Please design the clamp for the front rubber blade of a floor scrubber's curved squeegee. It must press the blade evenly on the rib behind it and come off without tools when the blade is changed.

All sizes are from the arc's centre and the floor. The blade is 4 mm thick, and its exposed concave face has a 593 mm radius over 40.5° to each side. The rib behind it covers heights from 25 to 56 mm; a top plate overhangs at 56 mm. Hand-turned M5 screws stand 40 mm high, at 7.8°, 23.4° and 39° on each side of the middle.

Below 25 mm the blade must bend freely. The place is always wet, with detergent and grit. One per machine, 2,000 a year.

The screws are about 162 mm apart along the arc, too far to hold soft rubber by themselves. A continuous strip joins them and runs the blade's full length.

It covers heights from 25 to 55 mm, and its lower edge is level with the rib's. The blade is thus gripped between two equal edges and bends along one clean line, with 25 mm free below.

The top edge stays 1 mm below the top plate. A strip as tall as the rib would have no gap there, and the play in its holes would let it drop by only 0.25 mm. A slightly tall strip, a warped plate or grit would then keep the screws from entering.

I choose 2 mm stainless 304, laser-cut and curved to the arc. At a 592 mm radius the outer fibre stretches by only 1 / 592 = 0.17 %, so the strip needs little force to curve, and the screws draw it snugly onto the rubber. Bare stainless has no coating for thumb screws and grit to wear through.

The six holes are 5.5 mm, the normal clearance for M5.

The part in CadQuery (millimetres):

```python
"""Front strap."""

import math
import cadquery as cq


def sin(angle):
    return math.sin(math.radians(angle))


def cos(angle):
    return math.cos(math.radians(angle))


ARCH_R, ARCH_HALF, ARCH_Z, RIB_Z = 600, 40.5, 56, 25
BLADE_T, STRAP_T, RIB_T = 4, 2, 3
STRAP_GAP = 1  # between the strap's top edge and the top plate, for tolerances and grit
ARCH_BOLTS, ARCH_BOLT_Z = [15.6 * (k - 2.5) for k in range(6)], 40


def sector(inner, outer, start, end):
    """Part of a ring between two angles."""
    spot = lambda r, a: (r * cos(a), r * sin(a))
    middle = (start + end) / 2
    return (
        cq.Workplane("XY")
        .moveTo(*spot(inner, start))
        .lineTo(*spot(outer, start))
        .threePointArc(spot(outer, middle), spot(outer, end))
        .lineTo(*spot(inner, end))
        .threePointArc(spot(inner, middle), spot(inner, start))
        .close()
    )


def arch_strip(inner, thickness, foot, hole):
    strip = (
        sector(inner, inner + thickness, 90 - ARCH_HALF, 90 + ARCH_HALF)
        .extrude(ARCH_Z - STRAP_GAP - foot)
        .translate((0, 0, foot))
    )
    drill = (
        cq.Workplane("XZ", origin=(0, inner - 10, ARCH_BOLT_Z))
        .circle(hole / 2)
        .extrude(-(thickness + 20))
    )
    for a in ARCH_BOLTS:
        strip = strip.cut(drill.rotate((0, 0, 0), (0, 0, 1), -a))
    return strip


result = arch_strip(ARCH_R - RIB_T - BLADE_T - STRAP_T, STRAP_T, RIB_Z, 5.5)
```
